Design the rigid half of a shaft coupling for a driven cart wheel; 100 a year.

The wheel's shaft end is 50.04 mm in diameter and stands 65 mm out of its bearing. It has a 14 x 9 x 56 key, 5.5 mm deep in the shaft, and an M12 thread in its end for a screw with a 60 x 8 mm washer. A rubber seal for an 85 mm shaft lies 8.5 to 20.5 mm from the bearing, and its cover ends at 27.5 mm.

The other half is a bought sleeve: flange 152 mm in diameter and 16 mm thick, eight M8 bolts with 9 mm shanks on a 122 mm circle, tightened to 25 N m. The shaft between the couplings must drop in sideways, so nothing may stand out of the joint face. Peak torque is 1,550 N m: both driven wheels hang on one solid gearbox shaft, so either may have to take it all when the other slips. The seal is already in place when the hub goes on.

With the seal in place, heating the hub is out, so it must go on cold. The bore is 50 mm, 0.04 mm tight, with a keyway as well.

The barrel doubles as the seal's running surface: 85 mm in diameter, with a slim taper over its first 6 mm to open the lip gently. That taper ends before the seal begins.

The flange matches the sleeve's, 152 x 16 mm. Its eight holes are 9 mm, reamed together with its sleeve before the hub goes on the shaft. Friction does not carry the whole torque: 25 N m gives about 15.6 kN a bolt, and 8 x 15.6 kN x 0.15 x 61 mm = 1,140 N m. That is 410 N m short of the peak. Holes of 9.4 mm would let any hub accept any sleeve despite small errors in pitch, but the joint could then slip by up to 0.4 mm and knock on the bolts at each reversal. In the reamed holes the shanks carry the peak at 1,550 N m / (8 x 61 mm) = 3.2 kN a bolt, or 50 MPa of shear. Hub and sleeve are marked as a pair, hole to hole, and are replaced as a pair too.

A recess 64 mm wide and 17 mm deep hides the washer and screw head, which leaves the joint face flat. The bore is 1 mm longer than the shaft's end, so the washer pulls on the hub. It is turned from C45, broached, drilled and reamed.

CAD program (FreeCAD, mm):

```python
"""Coupling hub."""

import math
import FreeCAD as App
import Part
from FreeCAD import Vector

BEARING_W = 31
BEARING_AT = 76
SEAL_D = 85
BEARING_END = BEARING_AT + BEARING_W
DRIVE_END = 172
DRIVE_D = 50
HUB_KEY = (14, 9, 56, 5.5)
KEY_ROOM = 0.4
COUPLING_D, COUPLING_T, COUPLING_PCD, COUPLING_BOLTS = 152, 16, 122, 8  # AGMA 9008 flange, size 1.5
HUB_HOLE = 9  # H7, reamed together with the sleeve: the bolts' shanks carry the torque
LIP_LEAD = (1.5, 6)
HUB_GRIP = DRIVE_END - BEARING_END
RECESS_D = 64
RECESS = 17
COUPLING_L = HUB_GRIP + 1 + RECESS


def chamfered(points):
    """A turned section (radius, z); a third number chamfers that corner."""
    out = []
    for k, p in enumerate(points):
        if len(p) == 2:
            out.append(p)
            continue
        for q in (points[k - 1], points[(k + 1) % len(points)]):
            share = p[2] / math.dist(p[:2], q[:2])
            out.append((p[0] + (q[0] - p[0]) * share, p[1] + (q[1] - p[1]) * share))
    return out


def section(points):
    corners = [Vector(r, 0, z) for r, z in chamfered(points)]
    return Part.Face(Part.makePolygon(corners + corners[:1]))


def ring_of(pcd, count, turn=0):
    return [(pcd / 2 * math.cos(a), pcd / 2 * math.sin(a)) for a in (math.radians(turn + 360 * k / count) for k in range(count))]


def key_top(key, radius):
    return radius - key[3] + key[1] + KEY_ROOM


def keyway(key, radius, length):
    """A hub's keyway, on its +x side."""
    return Part.makeBox(key_top(key, radius), key[0], length, Vector(0, -key[0] / 2, 0))


def rigid_half(bore, length):
    """The section of a coupling's rigid half. The end screw lies sunk in it, so that the cross shaft drops in between flat faces."""
    back, floor = length - COUPLING_T, length - RECESS
    return [(bore / 2, 0, 1), (SEAL_D / 2 - LIP_LEAD[0], 0), (SEAL_D / 2, LIP_LEAD[1]), (SEAL_D / 2, back), (COUPLING_D / 2, back, 1),
            (COUPLING_D / 2, length, 1), (RECESS_D / 2, length, 0.5), (RECESS_D / 2, floor), (bore / 2, floor, 0.5)]


COUPLING_HUB = rigid_half(DRIVE_D, COUPLING_L)
COUPLING_HOLES = ring_of(COUPLING_PCD, COUPLING_BOLTS, 180 / COUPLING_BOLTS)
profile = COUPLING_HUB
length = COUPLING_L

hub = section(profile).revolve(Vector(0, 0, 0), Vector(0, 0, 1), 360)
hub = hub.cut(keyway(HUB_KEY, DRIVE_D / 2, length))
hub = hub.cut([Part.makeCylinder(HUB_HOLE / 2, length, Vector(x, y, 0)) for x, y in COUPLING_HOLES])

result = hub
Part.show(result)
```
